The hose rollers of a winding vehicle are stainless tubes that turn on fixed axles. Each tube end needs a cap that holds a ball bearing.

- The tube is 40 mm outside. Its end is bored to 36.6 mm, 15 mm deep.
- The bearing is 12 x 28 x 8 mm, sealed, and sits flush with the cap's outer face.
- Inward of the bearing the axle is 14 mm across and must pass freely.
- No more than 2 mm of the cap may stand outside the tube.
- Each cap carries up to 600 N across the axle.
- It is wet and sandy, and nobody will repaint or grease it.
- There are eight on a vehicle, so 640 a year.

At 640 a year a moulding tool would not pay, so the cap is turned from rod. Acetal suits that: it cuts cleanly, doesn't rust against the stainless tube, and has enough give for press fits on both sides, if the two are sized together. The load is mild, since 600 N on a seat of 28 x 8 mm is 2.7 MPa.

The spigot is 36.7 across and 14 long, 0.1 over the tube's bore. A rim of 40 by 1.5 stops it at the tube's end and finishes flush with the outside.

The bearing's seat is 28.05, which is 0.05 over the bearing while the cap is still out of the tube, and it is 8 deep from the outer face. Behind it the bore drops to 22, which leaves a shoulder of 3 mm for the outer ring and passes the 14 mm axle with 4 mm all round. Between seat and tube there are 4.3 mm of wall. Small chamfers help both fits to start.

The seat starts over size because the two press fits lie over each other. The tube squeezes the spigot by 0.1 and the seat inside it closes by about as much, to 27.95, which grips the bearing by about 0.05. A seat turned 0.08 under the bearing would end with a grip of about 0.18. Caught between tube and bearing, the acetal would then press the outer ring in by about 0.03, while a standard bearing of this size has only 0.003 to 0.018 of play, so the roller would turn stiffly. The grip of 0.05 still takes about 0.01 of play, so the bearing is ordered with C3 clearance, 0.011 to 0.025. The cap is pressed into the tube first and the bearing into the cap after that, since the seat only grips once the tube has closed it.

The part in OpenSCAD (millimetres):

```openscad
// Roller cap.

$fn = 96;

SEAT_OVER = 0.05;  // the bearing's seat is turned this much over size, since the tube closes it by 0.1
ROLLER_D = 40;
ROLLER_WALL = 2;
CAP_L = 14;
CAP_RIM = 1.5;

ROLLER_BORE = ROLLER_D - 2 * ROLLER_WALL;
CAP_SEAT = ROLLER_BORE + 0.6;

plug_r = (CAP_SEAT + 0.1) / 2;
plug_edge = 0.5;
rim_r = ROLLER_D / 2;
edge = 0.3;
bore_r = 22 / 2;
seat_r = (28 + SEAT_OVER) / 2;  // 6001 seat
seat_l = 8;
top = CAP_L + CAP_RIM;
seat_z = top - seat_l;

rotate_extrude()
    polygon([
        // outside, upwards
        [plug_r - plug_edge, 0],
        [plug_r, plug_edge],
        [plug_r, CAP_L],
        [rim_r - edge, CAP_L],
        [rim_r, CAP_L + edge],
        [rim_r, top - edge],
        [rim_r - edge, top],
        // bore, downwards
        [seat_r + edge, top],
        [seat_r, top - edge],
        [seat_r, seat_z],
        [bore_r + edge, seat_z],
        [bore_r, seat_z - edge],
        [bore_r, edge],
        [bore_r + edge, 0]
    ]);
```
